Please design the sliding neck between a razor's blade support and its adjusting collar. Datum: the underside of the support, with distances measured down.

- **Support:** 1 mm sheet, octagonal hole 7.45 mm across flats, fixed for good.
- **Tube:** 6.0 mm outside; the neck slides on it.
- **Collar:** its top edge carries the neck at 6.2 mm. The mouth is 9.7 mm wide, then a 9.4 mm bore goes 3.2 mm deep. In that bore a lug reaches in to 8.25 mm diameter. It must strike the neck at both ends of 288 degrees, with flanks made for a stop 3.6 mm wide.
- **Click spring:** a leaf 2 mm wide and 0.4 mm thick. Its foot, 1.7 mm long, ends at 1.8 mm and is fixed 3.9 mm from the axis. The leaf hangs 8.1 mm further and needs 0.3 mm of room to bend inward.

Loads are 22 N down and 0.3 N m at the stop. It gets wet; we make 200,000 a year.

Two joints are staked here, so the neck is turned from C260 brass, then milled. Its 7.4 mm spigot swells into the support's octagon and is turned over. The bore is 6.1 mm, 0.05 mm a side on the tube.

The body is 10.2 mm across, and its shoulder rests on the rim of the collar's 9.7 mm mouth. Below that, the tail is cut back to a single finger, 3.6 mm wide and 3.2 mm long, on a 9.1 mm diameter. This is the stop.

The spring lies in a 2.2 mm keyway that runs through the same finger. Its floor is 3.9 mm from the axis under the foot and 3.6 mm below it, where the leaf bends. A lug from each wall is staked over the foot.

The keyway leaves 0.7 mm walls in the finger. At 0.3 N m the collar pushes with 300 / 3.95 = 76 N, about 0.35 mm above the floor: 26 N mm / 0.26 mm³ = 100 MPa, which drawn brass can take.

The model, in CadQuery:

```python
"""Support neck. Its tail is cut back to one finger, the collar's stop; the detent lies in a keyway along it."""

from math import cos, pi, radians, sin, tan
import cadquery as cq

PLAY = 0.1  # running clearance
SUPPORT_T = 1
SUPPORT_Z = -10.6
STAKE_PLAY = 0.05
NECK_D = 10.2
COLLAR_Z = -16.8
EDGE_BREAK = 0.3
TUBE_D = 6
RIM_W = 0.4
RIM_H = 0.35
NECK_SPIGOT, STOP_D, STOP_W = 7.4, 9.1, 3.6
POCKET_W, POCKET_FLOOR, LUG_W, LUG_L, LUG_H = 2.2, 3.6, 0.7, 1.5, 0.4
LEAF_Z = -12.4
LEAF_SEAT = 3.9
LEAF_FOOT = 1.7
LEAF_T = 0.4
TRACK_L = 3.2


def polar(r, angle):
    return r * cos(radians(angle)), r * sin(radians(angle))


def stake_hole(spigot):
    """An octagon; staking swages the round spigot into its corners, so that the joint carries torque."""
    return [polar((spigot + STAKE_PLAY) / 2 / cos(pi / 8), 45 * (k + 0.5)) for k in range(8)]


def rim(spigot, bore, sheet, spun):
    """Profile (r, z) of a spigot through a sheet: spun over, or as turned with the same volume."""
    r, b, out = spigot / 2, bore / 2, spigot / 2 + RIM_W
    if spun:
        return [(b, sheet + RIM_H), (out, sheet + RIM_H), (out, sheet), (r, sheet), (r, 0)]
    corners = 2 * (spigot + STAKE_PLAY) ** 2 * tan(pi / 8) / pi - r ** 2
    top = sheet + (RIM_H * (out ** 2 - b ** 2) + sheet * corners) / (r ** 2 - b ** 2)
    return [(b, top), (r, top), (r, 0)]


def swaged(spigot, bore, sheet):
    """The spigot as it fills its octagonal hole."""
    return cq.Workplane("XY").circle(bore / 2).polyline(stake_hole(spigot)).close().extrude(sheet)


NECK_L, NECK_BORE = SUPPORT_Z - COLLAR_Z + TRACK_L, TUBE_D + PLAY
NECK_OUTSIDE = [(NECK_D / 2, 0), (NECK_D / 2, TRACK_L - NECK_L), (STOP_D / 2, TRACK_L - NECK_L),
                (STOP_D / 2, EDGE_BREAK - NECK_L), (STOP_D / 2 - EDGE_BREAK, -NECK_L)]
staked = True

neck = (
    cq.Workplane("XZ")
    .polyline([*rim(NECK_SPIGOT, NECK_BORE, SUPPORT_T, staked), *NECK_OUTSIDE, (NECK_BORE / 2, -NECK_L)])
    .close()
    .revolve(360, (0, 0, 0), (0, 1, 0))
)

tail = cq.Workplane("XY", origin=(0, 0, -NECK_L))
finger = tail.box(STOP_W, NECK_D, TRACK_L, centered=(True, False, False))
neck = neck.cut(tail.circle(NECK_D / 2).extrude(TRACK_L).cut(finger))

pocket = cq.Workplane("XY", origin=(0, LEAF_SEAT, -NECK_L)).box(
    POCKET_W, NECK_D, NECK_L, centered=(True, False, False)
)
keyway = (
    cq.Workplane("XZ", origin=(0, POCKET_FLOOR, LEAF_Z - SUPPORT_Z - NECK_L))
    .slot2D(2 * NECK_L, POCKET_W, 90)
    .extrude(-NECK_D)
)
neck = neck.cut(pocket).cut(keyway)

if staked:  # a lug is staked from each wall of the keyway down onto the detent's foot
    foot = cq.Workplane("XY", origin=(0, LEAF_SEAT + LEAF_T, LEAF_Z - SUPPORT_Z + LEAF_FOOT / 2))
    lugs = foot.center(0, LUG_H / 2).rarray(POCKET_W - LUG_W, 1, 2, 1).box(LUG_W, LUG_H, LUG_L)
    dents = foot.center(0, 1.5 * LUG_H).rarray(POCKET_W + LUG_W, 1, 2, 1).box(LUG_W, 2 * LUG_H, LUG_L)
    neck = neck.union(swaged(NECK_SPIGOT, NECK_BORE, SUPPORT_T)).union(lugs).cut(dents)

result = neck
```
